- Forms the right-hand edge of a transporter's frame over its front 2,755 mm, and carries the fittings of that flank.
- Datum: the rail's front end and the deck surface; distances run rearward and down.
- Cross beams end against its inner side at 60, 755 and 2,755. The 5 mm deck plates lie on those beams and must meet its top flush.
- A corner post joins its front end, the next rail its rear end.
- Contact edge: four M5 screws at 87.5, 907.5, 1,727.5 and 2,547.5, its lead at 1,317.5, all 385 down. The screws need some float.
- Three 22 mm panel fittings at 105, 705 and 2,305, 205 down.
- Access cover, 420 x 320, centred at 1,905 and 205 down, with M5 screws at ±195 and ±145. A hand must reach through behind it.
- Room: down to 410 below the deck. There a side box, 450 long and centred at 1,430, and a safety scanner's guard, at 175, are welded to its underside.
- Indoors; 4 a year.

This edge has to be deck border, stiffener and fitting panel at once, so I fold one channel from 5 mm S355. Laser and press brake need no tooling for four a year.

The 100 mm top flange lies on the cross beams and, being as thick as the deck plates, finishes flush with them. The web is 410 high, which leaves 25 below the contact edge's screws. Those screws pass holes of 6.5, so a long bought strip finds all four. The lead's hole is 16 wide, and its rim ends 2 above the start of the lower bend. The screw holes end 6.75 above it. Both are nearer than the 10, two thicknesses, that keep a lasered hole round in bending, so the laser cuts only 3 mm pilots for these five, and they are drilled to size after folding.

The access opening is 360 x 260 with corners of 20. Its edges come sharp from the laser, and a hand reaches through, so they are broken by 0.3 on both faces before painting. It leaves 75 of web above and below, and the cover's four M5 threads sit 15 outside its edges, tapped straight into the sheet. The panel fittings get standard 22.5 holes at mid-height.

The part in build123d (millimetres):

```python
"""Front rail. z runs rearward from its front end, and y down from its mid-height, 205 below the deck.

The constants' lengthwise places count from the vehicle's front, 245 ahead of the rail, and their heights from the floor.
"""

from build123d import *

DECK_Z = 900
LENGTH = 14000
FIRST_AXLE = 3500
SKIN = 5
FRAME_Y = 245
WELL = 500  # from a steering axis to its cross beams
RAIL_H, RAIL_FLANGE, RAIL_R = 410, 100, 10
RAIL_Z = DECK_Z - RAIL_H
FRONT_RAIL_END, SIDE_RAIL = FIRST_AXLE - WELL, 3000
REAR_RAIL = LENGTH - FRAME_Y - FRONT_RAIL_END - 3 * SIDE_RAIL
MARKER_YS = (350, 950)
JIG_SOCKET_Y = 2550  # for the stop buttons on the load
FLANK_DOOR = (420, 320)
FLANK_DOOR_Y = 2150
DOOR_EDGE = 15
FLANK_STRIP_Z = RAIL_Z + 25
RAIL_SCREW_HOLE, RAIL_LEAD_HOLE = 6.5, 16  # a contact edge's M5 screws and its lead float in them
CORNER_DEPTH = 120
BAND_Y = FRAME_Y - CORNER_DEPTH
CONTROL_HOLE = 22.5
CUT = Mode.SUBTRACT


def corners(x, y):
    return [(sx * x, sy * y) for sx in (-1, 1) for sy in (-1, 1)]


def boss(d, z0, z1, spots=((0, 0),), on=Plane.XY, mode=Mode.ADD):
    with Locations(*[on.location * Pos(x, y, (z0 + z1) / 2) for x, y in spots]):
        Cylinder(d / 2, abs(z1 - z0), mode=mode)


def hole(d, z0, z1, spots=((0, 0),), on=Plane.XY):
    boss(d, z0, z1, spots, on, CUT)


def slab(w, h, z0, z1, r=0, at=(0, 0), on=Plane.XY, mode=Mode.ADD):
    with BuildSketch(on.offset(z0)) as outline:
        with Locations(at):
            RectangleRounded(w, h, r) if r else Rectangle(w, h)
    extrude(outline.sketch, z1 - z0, dir=on.z_dir, mode=mode)


def folded(path, t, r, z0, z1, on=Plane.XY):
    """Sheet of thickness t to the left of path, bent to the inside radius r at each corner."""
    points = [Vector(*p) for p in path]
    ways = [(b - a).normalized() for a, b in zip(points, points[1:])]
    lefts = [Vector(-w.Y, w.X) for w in ways]
    other = [p + (a + b) * (t / (1 + a.dot(b))) for p, a, b in zip(points, lefts[:1] + lefts, lefts + lefts[-1:])]
    with BuildSketch(on.offset(z0)) as section:
        Polygon(*points, *other[::-1], align=None)
        for p, q, a, b in zip(points[1:], other[1:], ways, ways[1:]):
            outside, inside = (p, q) if a.cross(b).Z > 0 else (q, p)
            fillet(section.vertices().sort_by_distance(inside)[0], r)
            fillet(section.vertices().sort_by_distance(outside)[0], r + t)
    extrude(section.sketch, z1 - z0, dir=on.z_dir)


ACROSS = Plane.YZ
FLANK_STRIPS = {"front": (FRONT_RAIL_END - BAND_Y - 5, (FRONT_RAIL_END + BAND_Y) / 2 - FRAME_Y, 820), "side": (SIDE_RAIL - 5, SIDE_RAIL / 2, 860),
                "rear": (REAR_RAIL + CORNER_DEPTH - 5, (REAR_RAIL + CORNER_DEPTH) / 2, 500)}
MARKER_Z = RAIL_Z + RAIL_H / 2


def strip_screws(kind):
    return [FLANK_STRIPS[kind][2] * (k - 1.5) for k in range(4)]


def strip_holes(kind):
    """In a right rail: the size and the places of the holes for a contact edge's screws, and for its lead."""
    y, middle = MARKER_Z - FLANK_STRIP_Z, FLANK_STRIPS[kind][1]
    return [(RAIL_SCREW_HOLE, [(y, middle + z) for z in strip_screws(kind)]), (RAIL_LEAD_HOLE, [(y, middle)])]


def rail(length, kind):
    """A channel along z, its outer face at x = 0; on the right flank +y is its foot."""
    y = RAIL_H / 2
    folded([(-RAIL_FLANGE, -y), (0, -y), (0, y), (-RAIL_FLANGE, y)], SKIN, RAIL_R, 0, length)
    for d, spots in strip_holes(kind):  # near the bend: lasered as 3 mm pilots, drilled to size after folding
        hole(d, -SKIN, 0, spots, ACROSS)


FLANK_DOOR_SCREWS = corners(FLANK_DOOR[0] / 2 - DOOR_EDGE, FLANK_DOOR[1] / 2 - DOOR_EDGE)
FRONT_RAIL_HOLES = [(0, y - FRAME_Y) for y in (*MARKER_YS, JIG_SOCKET_Y)]
FLANK_DOOR_HOLES = [(v, FLANK_DOOR_Y - FRAME_Y + u) for u, v in FLANK_DOOR_SCREWS]

with BuildPart() as front:
    rail(FRONT_RAIL_END - FRAME_Y, "front")
    slab(FLANK_DOOR[1] - 60, FLANK_DOOR[0] - 60, -SKIN, 0, 20, (0, FLANK_DOOR_Y - FRAME_Y), ACROSS, CUT)  # edges broken by 0.3 on both faces, too small to draw
    hole(5, -SKIN, 0, FLANK_DOOR_HOLES, ACROSS)
    hole(CONTROL_HOLE, -SKIN, 0, FRONT_RAIL_HOLES, ACROSS)

result = front.part
```
